Sensors on our self-driving carrier sit on a hoop 1.74 m above the ground. This is its top member.

It joins two uprights of 40 mm square tube with 4 mm walls, their middles 640 mm apart. The corners must be closed against rain and smooth, so that no shoot catches. Measured from the centre line:

- A 0.55 kg camera hangs below, on two M4 screws 182 and 207 mm to the right.
- A satellite antenna stands on top, 63 mm to the left, on its own M4 stud, 6 mm long.
- The lid of an equipment box leans on the rear face when open, with about 35 N.

There is no access inside for nuts. Branches will strike it. We make 20 a year.

The same 40 × 40 × 4 tube as the uprights is the simple answer, because equal tubes meet in a clean mitre. Both ends are sawn at 45 degrees, 680 mm long on top and 600 below, and welded round. That closes the corners without caps and leaves nothing for a shoot to catch on.

Strength is no issue. A branch pushing with 500 N in the middle gives up to 80 N·m, as the uprights twist and hardly hold the ends, and the tube's 5800 mm³ turn that into 14 MPa. What the 4 mm wall does earn is thread: M4 gets more than five turns, so camera and antenna screw straight into the tube and no nuts are needed. Two holes go into the lower wall and one into the upper.

S355 hollow section comes in this size from stock. The bar is powder-coated after welding, with the threads masked.

CAD program (build123d, mm):

```python
"""Hoop bar. Along z; +y is the upper side."""

from build123d import *

Y = Vector(0, 1, 0)
HOOP_Y = 320
HOOP_TUBE = 40
HOOP_WALL = 4
CAMERA_SCREWS = (55, 80)
CAMERA_Y = 127
GNSS_Y = -63


def barrel(d, start, way, length):
    """A cylinder from start along way."""
    with BuildPart() as part:
        with BuildSketch(Plane(start, z_dir=way)):
            Circle(d / 2)
        extrude(amount=length)
    return part.part


def square_tube(w, h, wall, z0, z1):
    with BuildPart() as part:
        with BuildSketch(Plane.XY.offset(z0)):
            RectangleRounded(w, h, 1.5 * wall)
            RectangleRounded(w - 2 * wall, h - 2 * wall, 0.5 * wall, mode=Mode.SUBTRACT)
        extrude(amount=z1 - z0)
    return part.part


half = HOOP_TUBE / 2
with BuildPart() as part:
    add(square_tube(HOOP_TUBE, HOOP_TUBE, HOOP_WALL, -HOOP_Y - half, HOOP_Y + half))
    for way in (-1, 1):
        split(bisect_by=Plane((0, 0, way * HOOP_Y), z_dir=(0, -1, way)), keep=Keep.BOTTOM)
    add([barrel(4, (0, -half, -CAMERA_Y + z), Y, HOOP_WALL) for z in (-CAMERA_SCREWS[0], -CAMERA_SCREWS[1])], mode=Mode.SUBTRACT)
    add(barrel(4, (0, half, -GNSS_Y), -Y, HOOP_WALL), mode=Mode.SUBTRACT)

result = part.part
```
